Lead cooling water right up to the inside of a spot-welding cap.

- Datum is the axis of the electrode holder, from which a hollow shank stands out square.
- At the axis, a round brass foot of 10.5 mm diameter has a 6 mm water passage. A 5.6 mm side hole in it faces the shank.
- The shank's bore is 8 mm and ends at 100 mm. The cap's inner floor is 103.5 mm out.
- Fresh water flows out through this part and returns round it, inside the shank.
- Caps are twisted off and replaced often, and the part must stay in place.
- Supply is at 3 bar. We need 1,000 a year.

Everything here follows from sharing an 8 mm bore between two flows. A drawn copper tube, 5.5 mm outside and 4.7 mm inside, gives 17 mm² outward and 27 mm² for the return round it, so the return doesn't throttle the supply.

The tube is 96.5 mm long. It starts 2.5 mm from the holder's axis, which puts it through the foot's wall and 0.5 mm into the water passage. The 5.6 mm hole leaves 0.05 mm all round for solder, and the joint at the foot holds the tube when a cap is changed.

The far end stops at 99 mm, 4.5 mm short of the cap's floor. Water strikes the hottest place directly and still has room to turn back. Copper solders readily to brass and suits the water circuit. The piece is simply sawn from stock tube, with no other machining.

CAD program (CadQuery, mm):

```python
"""Cap tube."""

import cadquery as cq

CAP_TUBE = (4.7, 5.5, 2.5, 99)

bore, outside, low, high = CAP_TUBE

result = (
    cq.Workplane("XY", origin=(0, 0, low))
    .circle(outside / 2)
    .circle(bore / 2)
    .extrude(high - low)
)
```
